Each fisheye camera of a 360° drone has a domed cover glass, which scratches first in a crash. This ring holds the glass on the camera and lets it be replaced. Heights are from the camera's sealing seat.

- Camera: male thread M15 x 0.5, up to 2.7 mm high. The seat is a land out to 17 mm across, round a groove with an O-ring 0.5 mm thick, to be squeezed to 0.4.
- Glass: 16.8 mm across, 0.5 mm thick at its rim, its underside 2.9 mm high.
- The camera lies in a slot 17.9 mm wide in a shell whose outer face is up to 2.4 mm high. The slot is round in front and open to the rear, where the camera's carrier fills its corners. Hide the gap round the camera.
- The camera sees 10° below the horizontal from its apex, 6.0 mm high. Stay out of view.
- A key must turn the ring from outside.
- 200,000 a year; dust, sun, knocks.

Thread, sealing face and glass seat must run true to one another, so the ring is turned from 6061 bar in one chucking, then anodised black against reflections.

A skirt 17.4 mm across fits into the shell's slot. Its end face stops on the camera's land, which fixes the O-ring's squeeze without any judgement by the assembler. Above the shell, a flange 20.6 mm across covers the gap.

The glass lies in a recess 16.9 mm across and 0.6 mm deep, so its edge is sunk by 0.1 mm. The recess is open on top, so the glass is glued in all round, which also keeps out dust. Ring and glass are replaced together. The ring ends 3.5 mm above the seat and slopes down outward. At its top edge, 8.9 mm from the axis, the lowest ray is still 6.0 − 8.9 × tan 10° = 4.4 mm high.

Four shallow notches in the outer edge take the key. They stay outside the glass's seat.

The model, in build123d:

```python
"""Lens ring. Screws onto the fisheye, M15 x 0.5. The camera's sealing seat is at z = 30.8, and z points outward."""

from build123d import *

RING_Z = (30.8, 33.3, 34.3)
RING_R = 10.3
SKIRT_R = 8.7
RING_THREAD = 15.0
GLASS_R = 8.4
GLASS_Z = 33.7
RING_NOTCHES, RING_NOTCH_ARC, RING_NOTCH_IN, RING_NOTCH_Z, RING_NOTCH_D = 4, 36, 0.4, 33.65, 3.0  # for the tool that turns the ring
RING_PROFILE = [(RING_THREAD / 2, RING_Z[0]), (SKIRT_R, RING_Z[0]), (SKIRT_R, RING_Z[1]), (RING_R, RING_Z[1]), (RING_R, RING_Z[1] + 0.6), (GLASS_R + 0.5, RING_Z[2]),
                (GLASS_R + 0.05, RING_Z[2]), (GLASS_R + 0.05, GLASS_Z), (RING_THREAD / 2, GLASS_Z)]

with BuildPart() as ring:
    with BuildSketch(Plane.XZ):
        Polygon(*RING_PROFILE, align=None)
    revolve(axis=Axis.Z)
    with BuildSketch(Plane.XY.offset(RING_NOTCH_Z)):
        with PolarLocations(0, RING_NOTCHES):
            SlotArc(CenterArc((0, 0), RING_R - RING_NOTCH_IN + RING_NOTCH_D / 2, -RING_NOTCH_ARC / 2, RING_NOTCH_ARC, mode=Mode.PRIVATE), RING_NOTCH_D)
    extrude(amount=1, mode=Mode.SUBTRACT)

result = ring.part
```
